This piece ties together the base of a wheeled walking trainer and carries its two posts. Datum: the member's centre; x rearward, y across, z up.

- Floor rails: 40 × 50 mm steel box tubes along x, inner faces at y = ±380, undersides at z = −20.
- Posts: centred at y = ±200, standing on z = +20. Each has a plate in front and one behind, 50 mm apart, with two M10 bolts along x at 28 mm either side of the post's centre, z = 0.
- Two clips for a 14 mm cable on the rear side, at y = −60 and 0, z = −13, with M3 screws.

The posts bring down 1,600 N, acting 585 mm ahead of the datum. That is 936 N m, shared equally by the posts and passed on to the rails. Indoor use, wiped down. We need 60 a year.

Between each post and its rail the member is twisted by half the moment, 468 N m. That calls for a closed section. An open channel with the same walls would see over 1,000 MPa.

I take S235 box tube, 50 × 40 × 3 mm, sawn to 760 mm. The 50 mm fills the gap between the post plates; the 40 mm reaches from the posts' feet to the rails' undersides. Shear from the twist is 468,000 / (2 × 47 × 37 × 3) = 45 MPa.

The bolts pass through both walls in 11 mm holes. If they alone held the moment, each would press on a wall with 468,000 / 47 / 2 = 5.0 kN, or 166 MPa on 10 × 3 mm. That is below yield, but leaves no reason to go thinner.

Two M3 threads in the rear wall take the clips' screws. The front wall has an 8 mm hole at y = ±135. Sawing, drilling and tapping are all the work before welding.

The model, in CadQuery:

```python
"""Cross member."""

import cadquery as cq

SIDES = -1, 1
CLEAR = {3: 3.4, 4: 4.5, 5: 5.5, 6: 6.6, 8: 9, 10: 11}
RAIL_Y = 400
RAIL_W = 40
FRAME_WALL = 3
FRAME_R = 4
CROSS_H = 40
CROSS_VENT_Y = 135
POST_Y = 200
POST_D = 50
FOOT_BOLTS = (-28, 28)
TRUNK_D = 14
CLIP_REACH = 6
TRUNK_CLIPS = (-60, 0)

length = 2 * RAIL_Y - RAIL_W
bore = (
    cq.Workplane("XY")
    .box(POST_D - 2 * FRAME_WALL, length, CROSS_H - 2 * FRAME_WALL)
    .edges("|Y")
    .fillet(FRAME_R - FRAME_WALL)
)

member = (
    cq.Workplane("XY")
    .box(POST_D, length, CROSS_H)
    .edges("|Y")
    .fillet(FRAME_R)
    .cut(bore)
    .copyWorkplane(cq.Workplane("YZ", origin=(POST_D / 2, 0, 0)))
    .pushPoints([(s * POST_Y + y, 0) for s in SIDES for y in FOOT_BOLTS])
    .circle(CLEAR[10] / 2)
    .cutBlind(-POST_D)
    .copyWorkplane(cq.Workplane("YZ", origin=(POST_D / 2, 0, 0)))
    .pushPoints([(y, -TRUNK_D / 2 - CLIP_REACH) for y in TRUNK_CLIPS])
    .circle(3 / 2)
    .cutBlind(-FRAME_WALL)
    .copyWorkplane(cq.Workplane("YZ", origin=(-POST_D / 2, 0, 0)))
    .pushPoints([(s * CROSS_VENT_Y, 0) for s in SIDES])
    .circle(8 / 2)
    .cutBlind(FRAME_WALL)
)

result = member
```
